- Ceiling side of a roof vent: covers the cut-out's edge, holds the insect screen and houses the knob.
- Datum: middle of the opening, z up, trim face at z 0, ceiling at z 15. Cut-out 390–400 mm square.
- Roof frame: 9.5 mm posts at (±180, ±180), ends at z 6.5, M4 screws from below. Collar 384 mm square inside, lower edge at z 30. On thicker roofs both sit up to 25 mm higher.
- Knob axis at x -80: knob 70 mm across, back at z 18.5, hub to z 24.2. An 11 mm shaft hangs on a ring 15 mm across, at z 27.
- Screen: 353.4 mm square, z 2 to 4.3, with sprung edges 85 mm either side of each side's middle and at (-130, ±31). Gate stubs at (-177, 0) and (125, ±177).
- At most 480 mm square.
- 40,000 a year; no folding cores.

The trim is one ASA moulding with walls mostly 2.5 mm thick. Its sloping flange is 430 mm square, so it covers the largest cut-out. Thin ribs, 1.2 mm thick and 17.5 mm apart, stiffen it without sink marks.

A sleeve rises to z 60 inside the collar. It still overlaps the collar by 5 mm when that sits 25 mm higher, so the roof's cut edge stays hidden.

Post sockets are 10 × 12 mm and lie along the diagonals. The posts are 509 mm apart that way, and two mouldings can differ by over a millimetre. The slots absorb this and still centre the trim.

The cup leaves 3.5 mm round the knob at its mouth, and a neck beside it gives a finger room to reach the screen. Ten catches stand 1 mm proud in the screen's rebate. They are formed through windows in the ledge, which spares the mould any slides. Eight of the windows lie 81 to 89 mm from a side's middle, in line with the flange rib at 87.5 mm. If that rib ran in to the sleeve like the others, it would cross above the window and trap the core under it. These eight ribs therefore start 178.5 mm from the trim's middle, as the windows reach out to 177.1 mm. Three shallow pockets clear the gate stubs.

The part in CadQuery (millimetres):

```python
"""Inner trim."""

import cadquery as cq
import math

WALL, DRAFT, PLAY = 2.5, 1, 0.3
WORM_X = -80
TRIM_HALF, TRIM_R, TRIM_FACE_HALF, TRIM_EDGE_Z, CEILING_Z = 215, 5, 181, 12, 15
TRIM_RIBS, TRIM_RIB_PITCH, TRIM_RIB_T = 21, 17.5, 1.2
SLEEVE_HALF, SLEEVE_RUN, SLEEVE_Z = 168.5, 158, 60
LEDGE_HALF, LEDGE_Z, REBATE_HALF = 162.5, 4.3, 177
CUP_R, CUP_Z, CUP_TOP_Z, NECK_HALF, NECK_Z, POD_LEDGE = 41, 22, 27, 31, 20, 8
CUP_HOLE_D, LEDGE_HOLES = 12.2, ((-58, -166), (-58, 166))
POST_HALF, POST_D, POST_Z, SOCKET_Z = 180, 9.5, 6.5, 39  # the frame's posts slide in the trim's sockets
POST_FLOAT = 1  # sockets and screw holes are slots along the diagonals: they centre the trim however it shrinks
MESH_T, SCREEN_T = 0.3, 2
SCREEN_Z = LEDGE_Z - MESH_T - SCREEN_T
CATCH_W = 8
CATCH_OUT = 1
CATCH_SIDE = 85
CATCH_RIB_START = 178.5  # the ribs in line with the side catches start outside the windows, so that the core can be drawn
CATCH_NECK_X = -130
GATE_X, RELIEF_W, RELIEF_DEEP = 125, 8, 0.8  # pockets in the trim's rebate clear the stubs of the screen's three gates


def turn(angle):
    """A turn about the z axis."""
    return cq.Location((0, 0, 0), (0, 0, 1), angle)


def at(x, y):
    return cq.Location((x, y, 0))


CATCHES = [turn(a) * at(-REBATE_HALF, s * CATCH_SIDE) for a in range(0, 360, 90) for s in (-1, 1)]
CATCHES += [at(CATCH_NECK_X, s * NECK_HALF) * turn(s * 90) for s in (-1, 1)]


def corners(half):
    return [(x, y) for x in (-half, half) for y in (-half, half)]


def copies(part, places):
    """The part at each of the places."""
    return cq.Workplane().newObject([part.val().moved(place) for place in places])


def rounded(half, r):
    """A square with round corners."""
    return cq.Sketch().rect(2 * half, 2 * half).vertices().fillet(r)


def square_ring(middle, w, tip, root, run, draft=0.6):
    """A rib led round a square with round corners, w thick at the height tip and thicker toward root."""
    height = tip - root
    outer = middle + w / 2 + height * math.tan(math.radians(draft))
    inner = middle - w / 2
    ring = (
        cq.Workplane(origin=(0, 0, root))
        .placeSketch(rounded(outer, outer - run))
        .extrude(height, taper=draft)
    )
    bore = (
        cq.Workplane(cq.Plane((0, 0, tip), (1, 0, 0), (0, 0, -1)))
        .placeSketch(rounded(inner, inner - run))
        .extrude(height, taper=draft)
    )
    return ring.cut(bore)


def block(xs, ys, tip, root, draft=0.6):
    """A drafted block that spans xs and ys at the height tip and grows toward root."""
    grow = abs(root - tip) * math.tan(math.radians(draft))
    return (
        cq.Workplane(cq.Plane((sum(xs) / 2, sum(ys) / 2, root), (1, 0, 0), (0, 0, tip - root)))
        .rect(xs[1] - xs[0] + 2 * grow, ys[1] - ys[0] + 2 * grow)
        .extrude(abs(root - tip), taper=draft)
    )


def posts(places, d, tip, root, draft=0.6):
    """Drafted bosses or cored holes, d across at the height tip."""
    height = abs(root - tip)
    root_r = d / 2 + height * math.tan(math.radians(draft))
    return cq.Workplane().newObject([
        cq.Solid.makeCone(d / 2, root_r, height, cq.Vector(x, y, tip), cq.Vector(0, 0, root - tip))
        for x, y in places
    ])


def radial_slots(places, w, travel, tip, root, draft=0.6):
    """Drafted slots or oblong bosses, w across at the height tip, drawn out by travel toward and away from the z axis."""
    height = abs(root - tip)
    root_w = w + 2 * height * math.tan(math.radians(draft))
    return cq.Workplane().newObject([
        cq.Workplane(cq.Plane((x, y, root), (x, y, 0), (0, 0, tip - root)))
        .slot2D(2 * travel + root_w, root_w)
        .extrude(height, taper=draft)
        .val()
        for x, y in places
    ])


def bevel(inset):
    """The trim's sloping flange as a solid, inset from its face."""
    face = (-TRIM_FACE_HALF, TRIM_FACE_HALF)
    slope = math.degrees(math.atan2(TRIM_HALF - TRIM_FACE_HALF, TRIM_EDGE_Z))
    return (
        cq.Workplane(origin=(0, 0, TRIM_EDGE_Z + inset))
        .placeSketch(rounded(TRIM_HALF - inset, TRIM_R - inset))
        .extrude(CEILING_Z, both=True)
        .intersect(block(face, face, inset, CEILING_Z, slope))
    )


def pod(inset):
    """The knob's cup and its neck as a solid, inset from their upper face."""
    r, half = CUP_R - inset, NECK_HALF - inset
    cup = (
        cq.Workplane("XZ", origin=(WORM_X, 0, 0))
        .polyline([
            (0, LEDGE_Z),
            (r, LEDGE_Z),
            (r - 1.5, CUP_Z - inset),
            (9, CUP_TOP_Z - inset),
            (0, CUP_TOP_Z - inset),
        ])
        .close()
        .revolve(360, (0, 0, 0), (0, 1, 0))
        .edges("%CIRCLE")
        .edges(">>Z[1]")
        .fillet(3 - inset)
    )
    neck = block((-SLEEVE_HALF - 1.5 + inset, WORM_X), (1 - half, half - 1), NECK_Z - inset, LEDGE_Z, 3)
    return cup.union(neck.edges("|X").edges(">Z").fillet(3 - inset))


def screen_window():
    return (
        rounded(LEDGE_HALF, LEDGE_HALF - SLEEVE_RUN)
        .reset()
        .push([(WORM_X, 0)])
        .circle(CUP_R + POD_LEDGE, mode="s")
        .reset()
        .push([(WORM_X - LEDGE_HALF / 2, 0)])
        .rect(LEDGE_HALF, 2 * (NECK_HALF + POD_LEDGE), mode="s")
        .reset()
    )


def at_catches(*points):
    """A section (toward the screen, height) at each catch."""
    catch = cq.Workplane("XZ").polyline(points).close().extrude(CATCH_W / 2, both=True)
    return copies(catch, CATCHES)


def catch_windows():
    """The windows in the trim's ledge that leave a 45 degree ramp under the screen's edge."""
    ramp, top = SCREEN_Z + PLAY, LEDGE_Z + WALL
    return at_catches((0, ramp), (CATCH_OUT, ramp - CATCH_OUT), (1.6, ramp - CATCH_OUT), (1.7, top), (-0.1, top))


ledge, rib = LEDGE_Z + WALL, block((0, 50), (-TRIM_RIB_T / 2, TRIM_RIB_T / 2), CEILING_Z - 0.5, 0)
relief = block((-RELIEF_W / 2, RELIEF_W / 2), (-RELIEF_DEEP, RELIEF_DEEP), LEDGE_Z, 0, DRAFT)

# the back of the flange, less its ribs
rib_rows = [(i - (TRIM_RIBS - 1) / 2) * TRIM_RIB_PITCH for i in range(TRIM_RIBS)]
side_ribs = [
    turn(a) * at(CATCH_RIB_START if abs(abs(y) - CATCH_SIDE) < CATCH_W else SLEEVE_HALF, y)
    for a in range(0, 360, 90)
    for y in rib_rows
]
corner_ribs = [turn(a) * at(math.hypot(POST_HALF, POST_HALF), 0) for a in range(45, 360, 90)]
room = bevel(WALL).cut(copies(rib, side_ribs)).cut(copies(rib, corner_ribs))

trim = bevel(0).cut(room)
trim = trim.union(
    cq.Workplane(origin=(0, 0, 1))
    .placeSketch(rounded(REBATE_HALF + WALL, REBATE_HALF + WALL - SLEEVE_RUN))
    .extrude(ledge - 1, taper=DRAFT)
)
# rebate for the screen
trim = trim.cut(
    cq.Workplane()
    .placeSketch(rounded(REBATE_HALF, REBATE_HALF - SLEEVE_RUN))
    .extrude(LEDGE_Z, taper=DRAFT)
)
trim = trim.cut(
    copies(relief, [at(-REBATE_HALF, 0) * turn(90), at(GATE_X, -REBATE_HALF), at(GATE_X, REBATE_HALF)])
)
trim = trim.cut(
    cq.Workplane(origin=(0, 0, ledge))
    .placeSketch(rounded(SLEEVE_HALF + 1, SLEEVE_HALF + 1 - SLEEVE_RUN))
    .extrude(CEILING_Z)
)
trim = trim.union(square_ring(SLEEVE_HALF + 1.5, 1.6, SLEEVE_Z, ledge, SLEEVE_RUN, DRAFT))
trim = trim.cut(cq.Workplane(origin=(0, 0, LEDGE_Z)).placeSketch(screen_window()).extrude(WALL))
trim = (
    trim.union(pod(0))
    .cut(pod(WALL))
    .cut(posts([(WORM_X, 0)], CUP_HOLE_D, CUP_TOP_Z, CUP_Z))
    .union(radial_slots(corners(POST_HALF), POST_D + 4, POST_FLOAT, SOCKET_Z, WALL))
    .cut(radial_slots(corners(POST_HALF), POST_D + 0.5, POST_FLOAT, POST_Z, SOCKET_Z))
    .cut(radial_slots(corners(POST_HALF), 9, POST_FLOAT, POST_Z - WALL, 0))
    .cut(radial_slots(corners(POST_HALF), 4.5, POST_FLOAT, POST_Z, POST_Z - WALL))
    .cut(posts(LEDGE_HOLES, 1.7, LEDGE_Z, ledge))
    .union(at_catches((-2.2, 0), (0, 0), (CATCH_OUT, CATCH_OUT), (CATCH_OUT, ledge), (-2.3, ledge)))
    .cut(catch_windows())
)

result = trim
```
